A pouch cell, 25 by 37 by 8 mm and 16 g, must stay put in a toy that falls off tables, with room to swell and out of reach without a tool. Datum: the tops of two screw bosses, in the centre plane over the cell's middle, y aft and z up. The bosses are at (±16, 6.1), the cell's top is at −0.7 with a 1 mm foam pad on it, and its protection board lies ahead of it at z −6.5 to −2.9. Chassis walls 1 mm thick stand behind and before the cell, with their middles at y ±19.5: the rear one is as high as the bosses, the front one ends at z −6.9, under the protection board. Two charging contacts at (±15.8, 0.2), heads at −9.0, must be held down with their front halves free for wires. Gearbox ears fill the space outside x ±9.7 from y 15.8 aft, and the gearbox starts at y 21.3. Yearly need: 100,000.

The pad stands 0.3 mm above the bosses, so a flat plate screwed onto them squeezes it by that much. The cell is held, and the foam can still give when it swells. Two screws meet the need for a tool.

The plate is moulded ABS, 1.1 mm thick and 25 mm wide, with lugs out to the screws. Two ribs along it and one across, 2 mm high, stiffen it against the cell's weight in a fall. Behind y 15.3 it narrows to 18.4 mm and passes between the gearbox ears, to rest on the rear wall.

Two legs, 3.6 by 1.1 mm, reach 9 mm down to the contacts' heads. They stand just behind the middle, so the wires leave in front. The contacts then need no screws or glue of their own.

A lip at the front hangs to −2.5 mm. It stops the cell from sliding forward and ends 0.4 mm above the protection board.

CAD program (build123d, mm):

```python
"""Cell cover. Holds the cell down through its upper pad, and the two contacts by a leg each.

Drawn in the tank's frame, y aft and z up: the brief's datum lies at y = -13, z = 18.8.
"""

from math import radians, tan
from build123d import *

WALL = 1.3
THIN = 1.1
DRAFT = 0.6
SIDES = (1, -1)
CLEAR_D = 2.2
AXLE_Y = 29
BELLY_Z = 5.2
COVER_SCREW = (16, -6.9)
CELL_SIZE = (25, 37, 8)
CELL_Y = -13
CELL_GAP = 0.5
PAD_SIZE = (22, 34, 1)
PAD_SQUEEZE, COVER_T, COVER_RIB_X, COVER_RIB_H = 0.3, 1.1, 6, 2
MAGNET_H = 2
MAGNET_SUNK = 0.6
CONTACT_AT = (15.8, -12.8)
CONTACT_HEAD = (4.4, 0.8)
CONTACT_L = 3.8
FLOOR_Z = BELLY_Z + WALL
PAD_Z = FLOOR_Z + MAGNET_H + MAGNET_SUNK
CELL_Z = PAD_Z + PAD_SIZE[2]
CELL_TOP = CELL_Z + CELL_SIZE[2]
COVER_Z = CELL_TOP + PAD_SIZE[2] - PAD_SQUEEZE
CONTACT_TOP = BELLY_Z + CONTACT_L + CONTACT_HEAD[1]
CASE_Z0 = 9.7
CASE_EARS = [(14.6, 14), (-23.7, 15.3)]


def both(*places):
    """Places on the left half, and their twins on the right."""
    return [(s * p[0], *p[1:]) for p in places for s in SIDES]


def upright(a, b, z, lean):
    """A wall through two plan points at height z. The solid lies left of a to b, and lean tips the top toward it."""
    way = Vector(b[1] - a[1], a[0] - b[0]).normalized()
    return Plane((a[0], a[1], z), z_dir=way + Vector(0, 0, tan(radians(lean))))


def prism(corners, z, z0, z1, lean):
    """An outline, anticlockwise at height z, carried from z0 to z1 with one lean, or one for each side."""
    count = len(corners)
    leans = lean if isinstance(lean, list) else [lean] * count
    walls = [upright(corners[k], corners[(k + 1) % count], z, leans[k]) for k in range(count)]

    def corner(k, level):
        (a, b, e), (c, d, f) = [(w.z_dir.X, w.z_dir.Y, w.z_dir.dot(w.origin) - w.z_dir.Z * level) for w in (walls[k - 1], walls[k])]
        return ((e * d - b * f) / (a * d - b * c), (a * f - e * c) / (a * d - b * c), level)

    low, high = ([corner(k, level) for k in range(count)] for level in (z0, z1))
    loops = [low[::-1], high, *([low[k - 1], low[k], high[k], high[k - 1]] for k in range(count))]
    return Solid(Shell([Face(Wire.make_polygon(loop)) for loop in loops]))


def rib(x0, x1, y0, y1, z0, z1, draft=DRAFT):
    """A rib whose sizes hold at its free end z1, and which thickens toward its root z0."""
    return prism([(x0, y0), (x1, y0), (x1, y1), (x0, y1)], z1, min(z0, z1), max(z0, z1), draft if z1 > z0 else -draft)


DRIVE_SCREWS = [(z, AXLE_Y + x) for x, z in CASE_EARS]
BAY_ENDS = [CELL_Y + s * (CELL_SIZE[1] / 2 + CELL_GAP + 0.5) for s in SIDES]  # the middles of the walls behind and before the cell

(screw_x, screw_y), (contact_x, contact_y), (rear, front) = COVER_SCREW, CONTACT_AT, BAY_ENDS
half, top, ears_y, leg_y = CELL_SIZE[0] / 2, COVER_Z + COVER_T, DRIVE_SCREWS[1][1] - 3, contact_y + 0.3
side = [(half, front - 0.6), (half, leg_y - 0.2), (screw_x + 2.5, leg_y - 0.2), (screw_x + 2.5, screw_y + 2.5), (half, screw_y + 2.5), (half, ears_y), (CASE_Z0 - 0.5, ears_y), (CASE_Z0 - 0.5, rear + 0.5)]
with BuildPart() as cover:
    with BuildSketch(Plane.XY.offset(COVER_Z)):
        Polygon(*side, *((-x, y) for x, y in side[::-1]), align=None)
        fillet(vertices(), 0.5)
        with Locations(*both(COVER_SCREW)):
            Circle(CLEAR_D / 2, mode=Mode.SUBTRACT)
    extrude(amount=COVER_T)
    add([rib(s * COVER_RIB_X - 0.5, s * COVER_RIB_X + 0.5, front + 1, ears_y, top, top + COVER_RIB_H) for s in SIDES])
    add(rib(-half - 1, half + 1, screw_y - 0.5, screw_y + 0.5, top, top + COVER_RIB_H))
    add(rib(-10, 10, front - 0.5, front + 0.5, COVER_Z, CELL_TOP - 1.8))  # a lip before the cell
    add([rib(s * contact_x - 1.8, s * contact_x + 1.8, leg_y, leg_y + THIN, COVER_Z, CONTACT_TOP) for s in SIDES])

result = cover.part
```
